- Holds a micro servo upright on the flat deck of a robot car.
- Datum: the middle of the servo's body, seen from above; x along its length.
- Servo: body 22.6 x 12.2 mm. Ears 32.4 mm long rest on this part, with M2 holes at x ±14.
- The lead, three wires side by side, 4 x 1.3 mm in all, leaves the -x end of the body, below the ears, and can't be unplugged from the servo. The servo goes in from above.
- Deck: a well 35 x 15 mm under the servo, and M3 holes at (±17, ±16). The servo's M2 nuts must sit inside the well.
- Load: 0.18 N m about the vertical when the servo stalls.
- Indoors; fitted by pupils with a screwdriver; 5,000 a year.

The part is flat and only 5,000 are needed, so it is laser-cut from 3 mm acrylic sheet, without a tool. The stall torque puts 0.18 / 0.028 = 6.4 N on each M2 screw, about 1 MPa on the hole.

The lead is the difficulty. It sticks out at one end, so a close opening would not let the servo in. A notch in line with the servo's middle would run into the M2 hole at x -14. I therefore widen the opening by 5.5 mm to one side and put a 3.5 x 4.6 mm notch at that offset. Before the plate is on the deck, the servo goes down there with its lead in the notch and slides back to the middle, where its screws hold it.

The opening is 23.2 x 18.3 mm. Beside the notch, each ear still rests on 4.6 mm of plate. At 44 x 41 mm the outline leaves 2.9 mm or more outside the M3 holes.

The part in build123d (millimetres):

```python
"""Servo plate."""

from build123d import *

CUT = Mode.SUBTRACT
SIDES = (-1, 1)
M3_HOLE, M2_HOLE = 3.2, 2.2
SHEET = 3
PAN_X = -62
SERVO_OFFSET = 5.4
SERVO_HOLE_PITCH = 28
SERVO_X = PAN_X + SERVO_OFFSET
SERVO_HOLES = [(SERVO_X + s * SERVO_HOLE_PITCH / 2, 0) for s in SIDES]
SERVO_OPENING = (23.2, 12.8)
SERVO_ENTRY, LEAD_NOTCH = 5.5, (3.5, 4.6)  # the servo goes in this far toward +y, where its lead passes a notch, and slides to the middle
PLATE_L, PLATE_W = 44, 41
PLATE_SCREWS = [(SERVO_X + i * 17, j * 16) for i in SIDES for j in SIDES]

with BuildPart() as plate:
    with BuildSketch():
        RectangleRounded(PLATE_L, PLATE_W, 2)
        with Locations((0, SERVO_ENTRY / 2)):
            RectangleRounded(SERVO_OPENING[0], SERVO_OPENING[1] + SERVO_ENTRY, 0.6, mode=CUT)  # SG90 opening
        with Locations((-SERVO_OPENING[0] / 2, SERVO_ENTRY)):
            RectangleRounded(2 * LEAD_NOTCH[0], LEAD_NOTCH[1], 1, mode=CUT)
        with Locations(*[(x - SERVO_X, y) for x, y in SERVO_HOLES]):
            Circle(M2_HOLE / 2, mode=CUT)
        with Locations(*[(x - SERVO_X, y) for x, y in PLATE_SCREWS]):
            Circle(M3_HOLE / 2, mode=CUT)
    extrude(amount=SHEET)

result = plate.part
```
